At the top of each arm of a launching carriage, a side plate joins the 35 mm wide arm to the equally wide saddle that holds the drone's wing; 80 a year, outdoors. With the arm's lower M5 screw as datum, its upper one is 17 mm forward and 37 mm up, and the saddle's two M5 screws are 20 mm forward and 81 mm up, and 67 mm forward and 87 mm up. The plate shares the joint with another on the arm's far side and sees about 100 N fore and aft, which acts on the saddle about 50 mm above its screws, while the carriage is thrown at 94 m/s² and stopped at up to 356 m/s², so every gram counts.

Four holes in one plane call for a flat plate. It is laser-cut from 5 mm 6061-T6, tumbled so that its edges don't cut hands or cables, and anodised.

Its outline follows the load. A broad head covers both saddle screws, with at least 13 mm from the hole centres to the edge, and the lower part runs down over the arm's two screws. Those lie 41 mm apart along the arm, so the plate can't swing about one of them.

The load is small: 100 N about 100 mm above the arm's upper screw is 10 N m, and a plate this wide hardly feels it. Mass matters more. A window between the front edge and the arm takes out about 1,600 mm², or 21 g, and leaves a strip on both sides of it at saddle height. Its corners have a 4 mm radius, to keep cracks from starting under repeated throws.

The 5.5 mm holes leave enough play to line the saddle up before the screws are tightened.

CAD program (CadQuery, mm):

```python
"""Head plate, flat on z = 0.

The sketch's x and y are the y and z of the rail on which the carriage runs: rearward from the rail's rear end, and up from its axis.
The arm's lower screw, the brief's datum, lies at x = -293.4, y = 147.8; forward is -x.
"""

import math
import cadquery as cq

PLATE_T = 5
ARM_LEAN = 25
ARM_TOP = (-315, 194)
ARM_HIGH_BOLTS = (51, 10)
HEAD_FRONT, HEAD_TOP = -373, 250
HEAD_PLATE = [(HEAD_FRONT, 152), (-306, 127), (-262, 127), (-296, 200), (-296, 238), (-308, HEAD_TOP), (HEAD_FRONT, HEAD_TOP)]
HEAD_WINDOW = [(-341, 152), (-305, 138), (-323, 183), (-323, 218), (-341, 218)]
SADDLE_BOLTS = [(-360, 235), (-313, 229)]
CLEARANCE = {2: 2.4, 2.5: 2.9, 3: 3.4, 4: 4.5, 5: 5.5, 6: 6.6}


def flat_piece(corners, radius, thickness):
    """A polygon with round corners, extruded up from z = 0."""
    return cq.Workplane("XY").polyline(corners).close().extrude(thickness).edges("|Z").fillet(radius)


def arm_holes(downs):
    """Where the arm's bolts, so far down from its top, lie in the rail's y and z."""
    lean = math.radians(ARM_LEAN)
    return [(ARM_TOP[0] + down * math.sin(lean), ARM_TOP[1] - down * math.cos(lean)) for down in downs]


window = flat_piece(HEAD_WINDOW, 4, PLATE_T)
holes = (
    cq.Workplane("XY")
    .pushPoints(arm_holes(ARM_HIGH_BOLTS) + SADDLE_BOLTS)
    .circle(CLEARANCE[5] / 2)
    .extrude(PLATE_T)
)

result = flat_piece(HEAD_PLATE, 2, PLATE_T).cut(window).cut(holes)
```
